A zoom camera sits in a small aluminium housing that tilts between two cheeks on an outdoor robot. The housing is open at the top and needs a cover.

- The housing's rim is 92 x 60 mm. It reaches 48 mm ahead of the tilt axis and 44 behind, and lies 27 mm above it.
- M2.5 threads, 5 mm of them usable, lie 6 mm in from the front and rear edges and 27 mm to each side of the middle.
- Two screws that hold the tilt pivots are reached from above, on the axis line 27 mm to each side. The cover must hide them and come off for them.
- The cheeks stand 31 mm from the middle on each side.
- The housing tilts from 45 degrees down to 90 up, over a flat surface 60 mm below the axis.
- Rain, and knocks from branches; no other load.
- One per robot, 12 a year.

The sweep hardly limits the height. When the camera looks straight up, the lid's rear edge hangs 44 mm below the tilt axis, still 16 mm above the surface. A flat 3 mm plate follows the rim at 92 x 60 mm, so there is 1 mm to each cheek.

It is milled from 6061-T6 plate in two set-ups; for 12 a year that needs no tooling. A flat, stiff plate also seals on the rim with a thin bead of sealant.

Four M2.5 x 8 cap screws hold it at the corners. Their heads stand on the full 3 mm of plate, 2.5 mm proud of it, and the screws have 5 mm in the housing. The plate is whole over the two pivot screws, so no water reaches them.

The heads aren't sunk, because 5 mm counterbores would leave only 0.5 mm of plate toward the long edges, and the chamfer would thin that to a feather edge at the top, which a knock can bend or break. The 4.5 mm heads themselves end 0.25 mm short of the chamfer, so they sit flat.

The top has a raised field, 76 x 30 mm and 1.5 high. The upper edge has a 0.5 mm chamfer.

CAD program (FreeCAD, mm):

```python
"""Camera lid. z = 0 is its underside, on the housing's rim 27 mm above the tilt axis; x = 0 lies over that axis, and the front is toward -x."""

import FreeCAD as App
import Part
from FreeCAD import Vector

CLEARANCE = {2.5: 2.9, 3: 3.4, 4: 4.5, 5: 5.5, 6: 6.6}
LEAD_IN = 0.5
BODY_X = (-48, 44)
BODY_Y = 30


def pad(x0, x1, y0, y1, r, z0, z1):
    box = Part.makeBox(x1 - x0, y1 - y0, z1 - z0, Vector(x0, y0, z0))
    uprights = [e for e in box.Edges if abs(e.CenterOfMass.z - (z0 + z1) / 2) < 1e-6]
    return box.makeFillet(r, uprights)


def cleared(places, m, z, depth):
    """Clearance holes."""
    return [Part.makeCylinder(CLEARANCE[m] / 2, depth, Vector(x, y, z - depth)) for x, y in places]


BODY_SCREWS = [(x, y * (BODY_Y - 3)) for x in (BODY_X[0] + 6, BODY_X[1] - 6) for y in (-1, 1)]


def make_camera_lid():
    lid = pad(*BODY_X, -BODY_Y, BODY_Y, 3, 0, 3)
    lid = lid.makeChamfer(LEAD_IN, [e for e in lid.Edges if e.CenterOfMass.z > 3 - 1e-6])
    lid = lid.fuse(pad(BODY_X[0] + 14, BODY_X[1] - 2, -15, 15, 2, 3, 4.5)).removeSplitter()
    return lid.cut(cleared(BODY_SCREWS, 2.5, 3, 3))  # not counterbored, which would leave a feather edge at the chamfer


result = make_camera_lid()
Part.show(result)
```
